The motor's rotor and the worm of its gearbox share one shaft, which you are to design. It turns at 3,000 rpm with 0.2 N m, and 0.35 N m at starts. The worm's thrust is 220 N, and 370 N at peaks, in both directions.

Datum: the motor flange; plus is toward the rear, in mm.

- Ball bearings with 8 mm bore: 0 to 7, which takes the thrust, and 83.8 to 90.8, which floats.
- Rotor core, bore 8.02: 7.8 to 51, put on from the rear and bonded.
- Needle bearing for a 6 mm journal: -86.5 to -80.5.
- Worm wheel: 30 teeth, normal module 0.8, right hand, pitch diameter 24.08, outside 26, axis at -64.47 and 16.84 from this one; 30 turns to one.
- A crossing shaft at -34, its axis 15.5 away, has a collar of 17.

The fitter must be able to turn the rotor through a 10 mm hole behind its rear end. Grease at the worm. 10,000 a year.

Thirty turns to one on 30 teeth means a single thread. The centre distance leaves 2 x 16.84 - 24.08 = 9.6 mm for its pitch diameter. Cutting it on the shaft saves a joint and keeps it true to the bearings. I take 42CrMo4, turned, with the worm chased and induction-hardened, then polished to run on the wheel. The needles run on the 6 mm journal itself, which would soon wear if left soft, so it is induction-hardened too and then ground to h6.

The thread is 18 mm long and 11.2 across. Beside it the shaft drops to 7.2, under the thread's root of 7.6, so the tool runs out freely. A 10 mm neck then gives stiffness over the long reach and still passes the collar with 15.5 - 8.5 - 5 = 2 mm.

The neck ends in a shoulder at the front bearing, and a circlip groove behind that bearing holds it the other way. A second groove sets the rear bearing. Between the bearings the shaft is 7.98, so the core slides on with 0.04 for the bond. A slot in the rear end takes a screwdriver.

The part in CadQuery (millimetres):

```python
"""Rotor shaft."""

import math
import cadquery as cq

PRESSURE_ANGLE = 20
WORM_MODULE = 0.8
WORM_PITCH_D = 9.6
WHEEL_TEETH = 30
LEAD_ANGLE = math.degrees(math.asin(WORM_MODULE / WORM_PITCH_D))
WORM_LEAD = math.pi * WORM_MODULE / math.cos(math.radians(LEAD_ANGLE))
WORM_TIP_D, WORM_ROOT_D = WORM_PITCH_D + 2 * WORM_MODULE, WORM_PITCH_D - 2.5 * WORM_MODULE
WORM_ROOT_W = WORM_LEAD / 2 - 2.5 * WORM_MODULE * math.tan(math.radians(PRESSURE_ANGLE))
WHEEL_PITCH_D = WHEEL_TEETH * WORM_LEAD / math.pi
WORM_CENTRES = (WORM_PITCH_D + WHEEL_PITCH_D) / 2
FINE_CENTRES = 30.5
MOTOR_SQUARE, MOTOR_L = 57, 95
MOTOR_Z = MOTOR_SQUARE / 2
OUTPUT_AT = (-34, 44)
WHEEL_Z = MOTOR_Z + WORM_CENTRES
WHEEL_AT = (OUTPUT_AT[0] - math.sqrt(FINE_CENTRES**2 - (WHEEL_Z - OUTPUT_AT[1]) ** 2), WHEEL_Z)
K6 = 0.005
F7 = 0.02
H6_SHAFT = 0.005
LEAD_IN = 0.4
CENTRE_D = 2.4
BEARING_608 = (8, 22, 7)
TIP_BEARING = (6, 10, 6)
CIRCLIP_8 = dict(t=0.8, lug=3.2, b=1.5, hole=1.2, wide=2.4, groove=7.6, gap=1.8)  # DIN 471
GROOVE_PLAY = 0.1
WAVE_H = 1.2
PLATE_WEB = 3
REAR_BEARING_X = MOTOR_L - PLATE_WEB - WAVE_H - BEARING_608[2]
WORM_L, NECK_D, RUN_OUT_D, RUN_OUT_L, TIP_L = 18, 10, 7.2, 5, 7.5
ROTOR_TIP_X, ROTOR_END_X, TURN_SLOT_W, TURN_SLOT_DEPTH = -86, 91.5, 1.2, 1.5
SHAFT_D = 12


def slope(degrees):
    return math.tan(math.radians(degrees))


def turned(profile):
    """A solid of revolution about z from its half section [(radius, z), ...]."""
    return cq.Workplane("XZ").polyline(profile).close().revolve(360, (0, 0, 0), (0, 1, 0))


def outline_of(steps, ends=(LEAD_IN, LEAD_IN), edge=0.2):
    """The outline [(radius, z), ...] of a stepped round: steps are (diameter, from, to); outer edges are chamfered."""
    points = []
    for k, (d, a, b) in enumerate(steps):
        before, after = steps[k - 1][0] if k else 0, steps[k + 1][0] if k + 1 < len(steps) else 0
        first = ends[0] if not k else min(edge, (d - before) / 2) * (d - before > 0.7)
        last = ends[1] if not after else min(edge, (d - after) / 2) * (d - after > 0.7)
        points += [(d / 2 - first, a), (d / 2, a + first)] if first else [(d / 2, a)]
        points += [(d / 2, b - last), (d / 2 - last, b)] if last else [(d / 2, b)]
    return points


def solid_round(outline):
    return turned([(0, outline[0][1]), *outline, (0, outline[-1][1])])


def ring_groove(clip, z):
    return (
        cq.Workplane("XY", origin=(0, 0, z))
        .circle(SHAFT_D)
        .circle(clip["groove"] / 2)
        .extrude(clip["t"] + GROOVE_PLAY)
    )


def centre_holes(low, high):
    """60 degree centres for the tailstock and the grinder."""
    return [turned([(0, z), (CENTRE_D / 2, z), (0, z + way * CENTRE_D / 2 / slope(30))]) for z, way in ((low, 1), (high, -1))]


WORM_FROM = round(WHEEL_AT[0] - WORM_L / 2, 1)
WORM_TO = WORM_FROM + WORM_L
ROTOR_STEPS = [(TIP_BEARING[0] - H6_SHAFT, ROTOR_TIP_X, ROTOR_TIP_X + TIP_L), (RUN_OUT_D, ROTOR_TIP_X + TIP_L, WORM_FROM), (WORM_TIP_D, WORM_FROM, WORM_TO),
               (RUN_OUT_D, WORM_TO, WORM_TO + RUN_OUT_L), (NECK_D, WORM_TO + RUN_OUT_L, 0),
               (BEARING_608[0] + K6, 0, BEARING_608[2]), (BEARING_608[0] - F7, BEARING_608[2], REAR_BEARING_X), (BEARING_608[0] + K6, REAR_BEARING_X, ROTOR_END_X)]
ROTOR_GROOVE_W = CIRCLIP_8["t"] + GROOVE_PLAY
ROTOR_GROOVES = (BEARING_608[2], REAR_BEARING_X - ROTOR_GROOVE_W)
WORM_START = WORM_FROM - 1.5 * WORM_LEAD  # the groove's middle passes +x here

root, top = WORM_ROOT_D / 2, WORM_TIP_D / 2 + 0.2
wide = WORM_ROOT_W / 2 + (top - root) * slope(PRESSURE_ANGLE)
path = cq.Workplane(obj=cq.Wire.makeHelix(WORM_LEAD, WORM_LEAD, WORM_PITCH_D / 2))
turn = (
    cq.Workplane("XZ")
    .polyline([(root, -WORM_ROOT_W / 2), (top, -wide), (top, wide), (root, WORM_ROOT_W / 2)])
    .close()
    .sweep(path, isFrenet=True)
)

shaft = solid_round(outline_of(ROTOR_STEPS))
for k in range(math.ceil(WORM_L / WORM_LEAD) + 2):
    shaft = shaft.cut(turn.translate((0, 0, WORM_START + k * WORM_LEAD)))
for z in ROTOR_GROOVES:
    shaft = shaft.cut(ring_groove(CIRCLIP_8, z))
for centre in centre_holes(ROTOR_TIP_X, ROTOR_END_X):
    shaft = shaft.cut(centre)
# for a screwdriver, through the rear plate
shaft = shaft.cut(cq.Workplane("XY", origin=(0, 0, ROTOR_END_X)).box(NECK_D, TURN_SLOT_W, 2 * TURN_SLOT_DEPTH))

result = shaft
```
